A robot's turret must turn a little past half a turn each way, so its base carries a loose stop that a lug on the turret tips over and then rests against. The stop swings on a level pin of 27.9 mm diameter, has 22 mm between the base's face and the pin's head, and leans 25° to either side, where a cast cheek meets its flank 28 mm off its centre line and 61 to 85 mm above the pin's axis. Measured from the same axis, the lug's lower edge passes at 144 mm and a turning ring at 191 mm; the lug pushes sideways with 30 kN, a crash may bend the stop but not snap it, and 100 are needed a year.

The stop is a lever over the cheek's top edge, so bending there sizes it. The lug pushes 144 − 85, about 60 mm, above that edge. A bar 56 wide and 20 thick sees at most 30,000 × 60 / (20 × 56² / 6) = 172 MPa, about half the yield of S355. That steel also bends a long way before it breaks, as a crash asks.

The cheeks set the 56 mm width. The 20 mm thickness leaves 2 mm of play on the pin.

It reaches 185 mm above the pin. Leaned over, its upper corner still stands about 177 mm high, well above the lug's lower edge. As it tips through upright the corner rises to 186 mm, 5 under the ring. The top corners are rounded by 8 mm and the foot is round about the 28 mm bore.

It is milled from flat bar, bored and painted.

CAD program (FreeCAD, mm):

```python
"""Stop rocker. The turret's lug tips it over, and then stops on it. It bears the peak torque that turns the turret, and bends in a crash.
The origin is on the pin's axis; x is up when the stop stands upright, and z runs along the pin, from the base toward the pin's head."""

import FreeCAD as App
import Part
from FreeCAD import Vector

LEAD = 0.5  # lead-in chamfer of seats and spigots
ROCKER_W = 56
ROCKER_T = 20
ROCKER_L = 185
ROCKER_BORE = 28

half = ROCKER_W / 2
outline = Part.Wire([
    Part.LineSegment(Vector(0, -half, 0), Vector(ROCKER_L, -half, 0)).toShape(),
    Part.LineSegment(Vector(ROCKER_L, -half, 0), Vector(ROCKER_L, half, 0)).toShape(),
    Part.LineSegment(Vector(ROCKER_L, half, 0), Vector(0, half, 0)).toShape(),
    Part.Arc(Vector(0, half, 0), Vector(-half, 0, 0), Vector(0, -half, 0)).toShape(),
])
p = Part.Face(outline).extrude(Vector(0, 0, ROCKER_T))

corners = [e for e in p.Edges if e.CenterOfMass.x > ROCKER_L - 0.01 and e.BoundBox.ZLength > ROCKER_T / 2]
p = p.makeFillet(8, corners)

# A bore with its lead-in.
p = p.cut(Part.makeCylinder(ROCKER_BORE / 2, ROCKER_T))
rim = [e for e in p.Edges if e.CenterOfMass.distanceToPoint(Vector(0, 0, ROCKER_T)) < 0.01]
p = p.makeChamfer(LEAD, rim)

result = p
Part.show(result)
```
